- Holds a pull solenoid on a mower's deck, and the end of the Bowden cable sheath that it works against. The solenoid frees the engine's brake; if it comes loose, the blades stop.
- Datum: the solenoid's seat face, with distances measured along its axis toward the cable.
- Solenoid: 0.9 kg, body 44 mm in diameter and 95 mm long behind the seat; M20 nose 18 mm long, with a 10 mm nut.
- Plunger reaches 44 mm out and pulls in 16 mm with 70 N.
- Sheath bush for a 6 mm hole, in line with the plunger.
- Two M5 studs stand on the deck at 35 mm, 19 mm to either side.
- Vibration up to 10 g; wet.
- One per machine, 600 a year.

Solenoid and sheath pull against each other on one line, so I put them in the two ends of a U and keep the 70 N inside the part. It is 4 mm S235, 70 mm long, 56 mm wide and 48 mm high, laser-cut, folded twice and zinc-plated against the wet.

The axis is 28 mm above the deck, which leaves 6 mm under the 44 mm body. One end has a 20.5 mm hole for the nose; 4 mm of plate and the 10 mm nut fit on its 18 mm. The other end has the 6 mm hole for the sheath. The plunger, fully out, stops 22 mm short of that end.

The heavy body hangs outside the seat. At 10 g upward it pulls with 88 N, 83 mm from the studs, and bends the foot there by 7.3 N m. The two 7 mm stud holes leave 42 mm of plate, a modulus of 42 × 4² / 6 = 112 mm³, so that is 65 MPa.

CAD program (CadQuery, mm):

```python
"""Solenoid bracket. The solenoid's seat face is at x = 0, with the cable toward -x; z is up from the deck."""

import cadquery as cq

WALL = 4
SHEATH_BUSH = 6
SOLENOID_UP = 28
SOLENOID_BRACKET = (70, 56, 48)
SOLENOID_STUDS = [(-35, j * 19) for j in (-1, 1)]
STUD_HOLE = 7  # leaves 1 mm of play round an M5 stud

long, wide, high = SOLENOID_BRACKET
inside = (
    cq.Workplane("XY", origin=(WALL - long, 0, WALL))
    .box(long - 2 * WALL, wide, high - WALL, centered=(False, True, False))
    .faces("<Z").edges("|Y").fillet(WALL)
)
bracket = (
    cq.Workplane("XY", origin=(-long, 0, 0))
    .box(long, wide, high, centered=(False, True, False))
    .faces("<Z").edges("|Y").fillet(2 * WALL)
    .cut(inside)
)
for x, d in ((0, 20.5), (WALL - long, SHEATH_BUSH)):
    bracket = bracket.cut(
        cq.Workplane("YZ", origin=(x, 0, SOLENOID_UP)).circle(d / 2).extrude(-WALL)
    )
bracket = (
    bracket.copyWorkplane(cq.Workplane("XY", origin=(0, 0, WALL)))
    .pushPoints(SOLENOID_STUDS)
    .hole(STUD_HOLE)
)

result = bracket
```
